A high-vacuum pump is stopped by letting dry nitrogen into its housing. This part is the port for that gas. Distances run inward from the port's outer face.

- Outer end: KF10 flange (30 mm outside, recess 12.2 × 2.5, rim 3, back at 15°), with room behind it for the clamp.
- Housing: stainless 304. A flat spot face, 19 mm across, lies at 14.6 mm. From it a 10 mm hole runs to the housing's inner wall at 25 mm.
- A sintered filter disc, 9 × 2 mm, must sit directly behind the flange's recess and stay there without loose parts.
- The joint to the housing faces high vacuum: permanently leak-tight, no rubber. It can be reached from inside the housing.
- One atmosphere outside, vacuum inside.
- 1,000 a year.

The joint must stay tight without rubber, so the stub is welded, and stainless 304 matches the housing. Every feature is round about one axis, so it is turned from bar and cleaned for vacuum.

An 18 mm foot lands on the spot face and fixes the flange's reach. Below it a 9.95 mm spigot fills the 10 mm hole and ends at 24.8 mm, 0.2 short of the inner wall, where the weld is run from inside. That puts the seam on the vacuum side and leaves no gas-filled crevice open to it.

The neck is 14 mm, which leaves about 8 mm of plain length between the flange's back and the foot for the clamp. The filter's seat is 8.91 mm, so the disc is held by 0.09 mm of interference. Its floor lies 2 mm below the recess, so the filter ends flush there and clears the centring ring. Behind it a 4 mm bore carries the gas.

CAD program (FreeCAD, mm):

```python
"""Vent stub."""

import math
import FreeCAD as App
import Part
from FreeCAD import Vector

EDGE = 0.4  # broken edges
PLAY = 0.05
FILTER_GRIP = 0.09
RELIEF_D = 150
VENT_D, VENT_RECESS, VENT_NECK, VENT_BORE, VENT_SEAT_R = 30, 12.2, 14, 4, 85.4  # KF10
KF_RIM, KF_RECESS_H, KF_TAPER = 3, 2.5, 15
KF_EDGE = 0.2
PORT_REACH = 100
FILTER_D, FILTER_T = 9, 2
FILTER_SEAT = (FILTER_D - FILTER_GRIP, KF_RECESS_H + FILTER_T)
VENT_FOOT_D, VENT_FOOT_T = 18, 1.5
VENT_SPIGOT_D = 10


def turned(*corners):
    """A turned piece from the (radius, height) corners of its half section."""
    points = [Vector(r, 0, z) for r, z in corners]
    face = Part.Face(Part.makePolygon(points + points[:1]))
    return face.revolve(Vector(0, 0, 0), Vector(0, 0, 1), 360)


seat, end = VENT_SEAT_R - PORT_REACH, RELIEF_D / 2 + 0.2 - PORT_REACH
spigot = (VENT_SPIGOT_D - PLAY) / 2
back = KF_RIM + (VENT_D - VENT_NECK) / 2 * math.tan(math.radians(KF_TAPER))

stub = turned(
    (VENT_BORE / 2, -KF_RECESS_H),
    # small flange, from its recess round to its neck; the face lies on z = 0
    (VENT_RECESS / 2, -KF_RECESS_H),
    (VENT_RECESS / 2, -KF_EDGE),
    (VENT_RECESS / 2 + KF_EDGE, 0),
    (VENT_D / 2 - KF_EDGE, 0),
    (VENT_D / 2, -KF_EDGE),
    (VENT_D / 2, -KF_RIM),
    (VENT_NECK / 2, -back),
    # foot and spigot
    (VENT_NECK / 2, seat + VENT_FOOT_T),
    (VENT_FOOT_D / 2, seat + VENT_FOOT_T),
    (VENT_FOOT_D / 2, seat),
    (spigot, seat),
    (spigot, end + EDGE),
    (spigot - EDGE, end),
    (VENT_BORE / 2, end),
)
d, depth = FILTER_SEAT
stub = stub.cut(Part.makeCylinder(d / 2, depth, Vector(0, 0, -depth)))

result = stub
Part.show(result)
```
